- We need a stiffener for the rear edge of a curved machine cover. The cover is 1.5 mm sheet steel, 258 mm long, and is held by screws near its front edge only.
- Frame: x right, y rearward, z up, from the axis of the cover's curve; angles from +x toward +z.
- At the rear edge, y = 445 mm, the inside radius is 367 mm. The curve runs from -55.5°, where the sheet bends away into a flat skirt, to 82.5°, where it is cut off for a motor.
- A gear housing stands inside the cover. At the rear edge it reaches x = 183 mm, between z = -312 and 86 mm.
- The edge sees hands, knocks and vibration from the drives, in coolant mist.
- Nothing may stand out behind y = 445 mm.
- One for each machine, 400 a year.

The free edge is some 250 mm behind the screws, and 1.5 mm sheet alone would flutter and dent there. The rib is a flat arc set square to the sheet. With 14 mm of depth it has 1.5 × 14³ / 12 = 343 mm⁴ against a push from outside, where the full length of cover has 258 × 1.5³ / 12 = 73 mm⁴.

It lies inside, flush with the rear edge, so it adds no length. Its inner radius of 353 mm keeps it more than 25 mm from the gear housing.

The arc runs from -53.5° to 82.5°. It stops 2°, or 13 mm, short of the skirt's bend, so the weld stays on the round part of the sheet. At the top it ends with the sheet.

Laser-cut DC01 needs no tool, and it welds to the cover and is powder-coated with it. The outer front edge is left square for the weld inside; the other long edges are broken by 0.3 mm.

The two inner corners, one at each end of the arc, are rounded to 5 mm in the laser-cut outline. Left square, they would be points that can cut a hand that reaches round the edge, and the 0.3 mm break along the edges wouldn't blunt them.

The part in build123d (millimetres):

```python
"""Cover rib."""

import math
from build123d import *

def sin(angle):
    return math.sin(math.radians(angle))


def cos(angle):
    return math.cos(math.radians(angle))


def polar(radius, angle, about=(0, 0)):
    return about[0] + radius * cos(angle), about[1] + radius * sin(angle)


EDGE_BREAK = 0.3
SHEET = 1.5
SHROUD_R = 367
COVER_BACK = 445
COVER_FROM = -55.5
COVER_RIB_W = 14
COVER_RIB_CORNER = 5  # radius of the free inner corners, where a hand may reach
MOTOR_NOTCH_ANGLE = 82.5
FRONT = (0, -1, 0)


def facing(y):
    """A sketch plane seen from the front, with coordinates x and z."""
    return Plane.XZ.offset(-y)


def band(radii, ys, angles, mode=Mode.ADD):
    """Part of a ring about y."""
    with BuildSketch(facing(ys[1])) as section:
        with BuildLine():
            for radius in radii:
                CenterArc((0, 0), radius, angles[0], angles[1] - angles[0])
            for angle in angles:
                Line(polar(radii[0], angle), polar(radii[1], angle))
        make_face()
    extrude(section.sketch, ys[1] - ys[0], dir=FRONT, mode=mode)


def sharp_edges(part, angle, hollow, among=None):
    """The hollow or the proud edges of a piece, at which its surface turns by more than an angle."""
    normals, chosen = {}, set(among or part.edges())
    for face in part.faces():
        for edge in (edge for edge in face.edges() if edge in chosen):
            normals.setdefault(edge, []).append(face.normal_at(edge @ 0.5))
    return ShapeList(edge for edge, (first, *second) in normals.items() if second and first.dot(second[0]) < cos(angle) and part.is_inside(edge @ 0.5 + (first - second[0]) * 0.1) == hollow)


def outside_corners(part, among=None):
    return sharp_edges(part, 50, hollow=False, among=among)


def break_edges(part, seam=()):
    """Chamfers the cut edges on both faces of a cover, but for a seam that is welded."""
    chamfer([edge for edge in outside_corners(part) if edge.length > 1.1 * SHEET and edge not in seam], EDGE_BREAK)


# Stiffens the rear edge
with BuildPart() as rib:
    band((SHROUD_R - COVER_RIB_W, SHROUD_R), (COVER_BACK - SHEET, COVER_BACK), (COVER_FROM + 2, MOTOR_NOTCH_ANGLE))
    fillet([edge for edge in rib.edges().filter_by(Axis.Y) if math.hypot(edge.center().X, edge.center().Z) < SHROUD_R - COVER_RIB_W / 2], COVER_RIB_CORNER)
    seam = rib.edges().filter_by(GeomType.CIRCLE).group_by(Axis.Y)[0].group_by(SortBy.RADIUS)[-1]
    break_edges(rib.part, seam)

result = rib.part
```
